Small part, big number: 4,800 a year. It sits between a wheel bearing and the steel wall beside it, on both sides of every track wheel of a mower.

Datum: the bearing's outer face. The wall is 7 mm away. It has an 11 mm hole for the bolt; at the two front wheels, which tension the track, it is mild steel with a slot 11 mm wide and 45 mm long instead. A 20 mm axle sticks out of the bearing by 6 mm and must not reach the wall. The bearing's inner ring is 28.6 mm across; the seal and the turning outer ring begin just beyond and must not be touched.

An M10 bolt runs through walls and axle and clamps everything with up to 20 kN. The walls can be drawn in by 0.5 mm a side. Before that, the wheel with both of these parts in place has to slide in between the walls by hand. Mud and water get everywhere.

The clamp force has to pass from wall to inner ring, so this is a plain ring. Its length follows from fitting: 6.5 mm in a 7 mm gap leaves 0.5 mm a side to slide the wheel in, just what the bolt can close. It is also 0.5 mm longer than the axle's end, so the bolt clamps the ring and not the axle.

The outside is 27 mm, inside the 28.6 mm of the inner ring, so nothing rubs on the seal. The bore is 20.1 mm, an easy slip fit on the axle. A 1 mm chamfer on the wall side leads the wheel in past the wall's edge. There the ring is narrowest, 174 mm², and 20 kN gives 115 MPa, which is safe in free-cutting steel. Across a slot only some 117 mm² of that face meet the wall, and 20 kN gives 171 MPa: still safe in the ring, and below the 235 MPa at which the mild steel wall yields.

At this number it suits a bar lathe: turn, bore, part off, then face the second side parallel. Zinc plating keeps rust off.

The part in FreeCAD (millimetres):

```python
"""Wheel spacer."""

import FreeCAD as App
import Part
from FreeCAD import Vector

WHEEL_BEARING = (20, 47, 14, 28.6)  # 6204-2RS: bore, outside, width, inner ring
SPACER_D, SPACER_L = 27, 6.5


def disc(d, low, high):
    return Part.makeCylinder(d / 2, high - low, Vector(0, 0, low))


def rims(part, *places):
    """The circular edges about Z with these (diameter, z)."""
    circles = [e for e in part.Edges if isinstance(e.Curve, Part.Circle)]
    return [e for e in circles for d, z in places if abs(2 * e.Curve.Radius - d) < 1e-3 and (e.Curve.Center - Vector(0, 0, z)).Length < 1e-3]


def make_wheel_spacer():
    """Its chamfered face leads the wheel in between the walls."""
    spacer = disc(SPACER_D, 0, SPACER_L)
    spacer = spacer.makeChamfer(1, rims(spacer, (SPACER_D, SPACER_L)))
    return spacer.cut(disc(WHEEL_BEARING[0] + 0.1, 0, SPACER_L))


result = make_wheel_spacer()
Part.show(result)
```
